A hard-chromed 36 mm rod slides out of a spring can each time a robot leans. Guide it where it leaves the can, and keep dirt out.

The can's end plate is steel, 40 mm thick, with a 50 mm bore; count from its outer face, inwards positive. Inside the can there is 100 mm clear diameter round the rod. Outside, an eye on the rod comes as near as 24 mm to the plate on the robot, and 17 mm when the can is off it and the springs draw the rod right in. The wiper is a bought ring, 36 × 46 × 5 mm, and the greasing point a standard M10 × 1 nipple.

The stroke is about 330 mm, several times a minute, two shifts a day. Side load is about 1 kN by estimate, from the can's own weight. 400 a year.

The rod moves slowly but often, with grease that may run short. Phosphor bronze forgives that and is kind to chrome. The bush is turned from cored bar.

It is pressed into the plate at 50.05 mm and reaches 90 mm inwards, so the rod is guided over about 95 mm. At 1 kN the pressure is 1,000 / (36 × 95) = 0.3 MPa. The bore is made 36.14 mm. In the plate the press fit closes it by about 0.04 mm and the chrome takes about 0.03 mm, which leaves about 0.07 mm to slide; the 50 mm beyond the plate keep about 0.11 mm. Should only the 40 mm in the plate carry, the pressure is 1,000 / (36 × 40) = 0.7 MPa, which is still low.

A flange 76 mm across and 16 mm thick stops it against the plate and leaves 8 mm to the rod's eye at its nearest on the robot, but only 1 mm off it, so the flange can't grow thicker. The flange also houses the wiper in a 46 mm seat. Behind the wiper is a 40 mm grease room, 6 mm long, fed through a 3 mm hole from a nipple in the flange's side. Fresh grease thus enters just behind the place where dirt would.

The part in build123d (millimetres):

```python
"""Guide bush."""

import math
from typing import NamedTuple
from build123d import *

def polar(length, angle):
    """A point of the XZ plane, as (x, z), from its distance and its angle in degrees."""
    return length * math.cos(math.radians(angle)), length * math.sin(math.radians(angle))


LEAD_IN = 0.8
PRESS = 0.05
THREAD_PITCH = {3: 0.5, 4: 0.7, 5: 0.8, 6: 1, 8: 1.25, 10: 1.5, 12: 1.75, 16: 2, 20: 2.5, 24: 3}
ROD_D = 36
BUSH_D, BUSH_L, BUSH_FLANGE = 50, 90, (76, 16)
BUSH_PLAY, BUSH_WIPER, BUSH_GREASE_ROOM = 0.14, (36, 46, 5), (40, 6)  # press fit and chrome leave 0.07 of the play in the plate
UP = (0, 0, 1)


def seat(x, y, z, normal=UP):
    """A face at that point, looking along normal."""
    return Plane((x, y, z), x_dir=(1, 0, 0) if abs(normal[0]) < 1e-9 else (0, 1, 0), z_dir=normal)


def slanted(point, angle):
    """A face whose normal lies in the XZ plane, at that angle to X."""
    x, z = polar(1, angle)
    return seat(*point, (round(x, 9), 0, round(z, 9)))


def half_section(profile):
    """The (radius, height) points of a turned profile; a third figure cuts that corner off, by a chamfer or, if negative, by a radius."""
    points = []
    for k, (r, z, *broken) in enumerate(profile):
        here = Vector(r, z)
        ways = [(Vector(*other[:2]) - here).normalized() for other in (profile[k - 1], profile[(k + 1) % len(profile)])] if broken else []
        points += [tuple(here + way * abs(broken[0]))[:2] for way in ways] or [(r, z)]
    return points


def rounded_corners(profile):
    return [point for point in profile if len(point) == 3 and point[2] < 0]


def section(profile):
    rounded = rounded_corners(profile)
    face = Face(Wire.make_polygon(half_section([point[:2] if point in rounded else point for point in profile])))
    for r, z, size in rounded:
        face = face.fillet_2d(-size, [face.vertices().sort_by_distance((r, z))[0]])
    return Plane.XZ * face


def turned(profile, at=Plane.XY):
    return at * Solid.revolve(section(profile), 360, Axis.Z)


class Holes(NamedTuple):
    """Drilled holes: tapped over the length thread, reamed, or with a counterbore (diameter, depth) or a countersink (diameter,)."""
    at: list
    d: float
    depth: float
    thread: float = 0
    reamed: bool = False
    sink: tuple = ()
    fine: float = 0
    point: float = 140

    @property
    def pitch(self):
        return self.fine or THREAD_PITCH[self.d]

    @property
    def drill(self):
        return round(self.d - self.pitch + 0.01, 1) if self.thread else self.d - 0.15 * self.reamed

    def solids(self):
        r, pilot = self.d / 2, self.drill / 2
        wall = [(0, -self.depth - pilot / math.tan(math.radians(self.point / 2))), (pilot, -self.depth)]
        wall += [(pilot, -self.thread), (r, -self.thread)] if self.thread else [(r, -self.depth)] * self.reamed
        if len(self.sink) == 2:
            wall += [(r, -self.sink[1]), (self.sink[0] / 2, -self.sink[1]), (self.sink[0] / 2, 0)]
        else:
            wall += [(r, r - self.sink[0] / 2), (self.sink[0] / 2, 0)] if self.sink else [(r, 0)]
        hole = turned([*wall, (0, 0)])
        return [at * hole for at in self.at]


def tapped(at, size, thread, fine=0):
    return Holes(at, size, thread + 3 * (fine or THREAD_PITCH[size]), thread, fine=fine)


def cuts(features):
    return [solid for feature in features for solid in feature.solids()]


def on_lathe(profile, *features):
    """A piece turned to a profile, then drilled."""
    with BuildPart() as piece:
        revolve(section(profile), Axis.Z)
        if features:
            add(cuts(features), mode=Mode.SUBTRACT)
    return piece.part


WIPER_FLOOR, BUSH_NIPPLE = BUSH_WIPER[2] - BUSH_FLANGE[1], slanted((-BUSH_FLANGE[0] / 2, 0, -BUSH_FLANGE[1] / 2), 180)
GUIDE_BUSH = ([(BUSH_WIPER[1] / 2, -BUSH_FLANGE[1], 0.5), (BUSH_FLANGE[0] / 2, -BUSH_FLANGE[1], 1), (BUSH_FLANGE[0] / 2, 0), ((BUSH_D + PRESS) / 2, 0), ((BUSH_D + PRESS) / 2, BUSH_L, 1),
               ((ROD_D + BUSH_PLAY) / 2, BUSH_L, LEAD_IN), ((ROD_D + BUSH_PLAY) / 2, WIPER_FLOOR + BUSH_GREASE_ROOM[1], LEAD_IN), (BUSH_GREASE_ROOM[0] / 2, WIPER_FLOOR + BUSH_GREASE_ROOM[1]),
               (BUSH_GREASE_ROOM[0] / 2, WIPER_FLOOR), (BUSH_WIPER[1] / 2, WIPER_FLOOR)], tapped([BUSH_NIPPLE], 10, 7, 1), Holes([BUSH_NIPPLE], 3, (BUSH_FLANGE[0] - ROD_D) / 2))

result = on_lathe(*GUIDE_BUSH)
```
